Please design a carrier for two filter capacitors in a drone's nose; 200 a year.

Datum: craft's centre, y to the tail, z up from the bottom plate's underside. Two 5 mm posts at x ±16, y -29 stand on a deck at z 9 and reach a top plate at z 29, fitted last. The cans stand upright at x ±6.1, y -40.4, leads up. They may be 10.5 mm across and 21.5 mm long, and need 2 mm free below for their vents; the floor under them is at z 2. The flight camera swings back as far as y -47.9.

A 1 mm circuit board lies on top of the cans and joins their leads. It has a 3.2 mm hole on the centre line at y -37.4. Its live joints reach 1.8 mm above its underside and must never touch the top plate, even when a crash drives the carrier up its posts.

The vents fix the height: floor at z 2, plus 2 mm, plus a 21.5 mm can puts the board's underside at z 25.5. A rib between the cans rises to that level and carries the board, whatever the cans' real length.

From the rib a 2.6 mm peg passes through the board's hole to z 28.7. In a crash the carrier can climb only 0.3 mm before the peg meets the top plate, and the live joints stay 1.4 mm away.

The can sleeves have 10.8 mm bores, which take the largest can and leave a gap for a bead of silicone. Their 1.5 mm walls end at y -47.3, just clear of the camera.

Curved webs join them to two post sleeves, 6.4 mm high, reamed to 4.95 mm and slit so that they grip without screws. PA12 powder printing suits this springy one-piece shape at 200 a year, and it is printed lying flat.

CAD program (CadQuery, mm):

```python
"""Capacitor holder."""

import cadquery as cq

PLATE_T = 2
ARM_T = 5
POST_L = 20
Z_ARM = PLATE_T
Z_MIDDLE = Z_ARM + ARM_T
Z_DECK = Z_MIDDLE + PLATE_T
Z_TOP = Z_DECK + POST_L
LEAD_IN = 0.4
POST_D = 5
PRINT_PLAY = 0.3
GRIP = 0.05  # a reamed seat in a nylon print is so much smaller than what it grips
SLEEVE_BORE = POST_D - GRIP
GLUE_GAP = 0.4
CENTRE_POST = (16, 29)
CAP = (6.1, -40.4)
CAP_D = 10.4
CAP_BORE = CAP_D + GLUE_GAP
CAP_WALL, CAP_SLEEVE_H, HOLDER_H, HOLDER_SLEEVE_D, HOLDER_SLIT = 1.5, 13, 6.4, 8.4, 2.4
HOLDER_WEB = [(8, -46), (12.8, -37, 6), (18.6, -31.6), (14, -27), (8, -33, 6), (2.6, -36.2)]
Z_BOARD = 25.5
BOARD_REST = (4, 9)  # the board stops on a rib between the cans
PEG_D, PEG_Y, PEG_TOP = 2.6, 3, Z_TOP - PRINT_PLAY


def both(body):
    """The body and its mirror image across the centre plane."""
    return body.union(body.mirror("YZ"))


def sleeve_bore(d, z0, z1, both_ends=False):
    """A bore with a lead-in at its foot, or at both ends."""
    r = d / 2
    top = [(r, z1 - LEAD_IN), (r + LEAD_IN, z1)] if both_ends else [(r, z1)]
    return (
        cq.Workplane("XZ")
        .polyline([(0, z0), (r + LEAD_IN, z0), (r, z0 + LEAD_IN), *top, (0, z1)])
        .close()
        .revolve(360, (0, 0), (0, 1))
    )


post = (CENTRE_POST[0], -CENTRE_POST[1])
deck = cq.Workplane("XY", origin=(0, 0, Z_DECK))

web = deck.polyline([corner[:2] for corner in HOLDER_WEB]).close().extrude(HOLDER_H)
for x, y, *radius in HOLDER_WEB:
    if radius:
        corner = cq.selectors.NearestToPointSelector((x, y, Z_DECK + HOLDER_H / 2))
        web = web.edges("|Z").edges(corner).fillet(radius[0])

post_sleeve = deck.moveTo(*post).circle(HOLDER_SLEEVE_D / 2).extrude(HOLDER_H)
cap_sleeve = deck.moveTo(*CAP).circle(CAP_BORE / 2 + CAP_WALL).extrude(CAP_SLEEVE_H)
cap_bore = sleeve_bore(CAP_BORE, 0, CAP_SLEEVE_H, both_ends=True).translate((*CAP, Z_DECK))
holder = both(web.union(post_sleeve).union(cap_sleeve)).cut(cap_bore).cut(cap_bore.mirror("YZ"))

rib_foot = cq.Workplane("XY", origin=(0, 0, Z_DECK + HOLDER_H))
rib_h = Z_BOARD - Z_DECK - HOLDER_H
can = rib_foot.moveTo(*CAP).circle(CAP_BORE / 2).extrude(rib_h)
rib = (
    rib_foot.moveTo(0, CAP[1])
    .rect(*BOARD_REST)
    .extrude(rib_h)
    .cut(can)
    .cut(can.mirror("YZ"))
)
peg = (
    cq.Workplane("XY", origin=(0, CAP[1] + PEG_Y, Z_BOARD))
    .circle(PEG_D / 2)
    .extrude(PEG_TOP - Z_BOARD)
    .faces(">Z")
    .edges()
    .chamfer(LEAD_IN)
)
holder = holder.union(rib).union(peg)

post_bore = sleeve_bore(SLEEVE_BORE, 0, HOLDER_H).translate((*post, Z_DECK))
slit = (
    cq.Workplane("XY")
    .box(HOLDER_SLIT, HOLDER_SLEEVE_D, HOLDER_H, centered=(True, False, False))
    .translate((*post, Z_DECK))
)
for tool in (post_bore, slit):
    holder = holder.cut(tool).cut(tool.mirror("YZ"))

result = holder
```
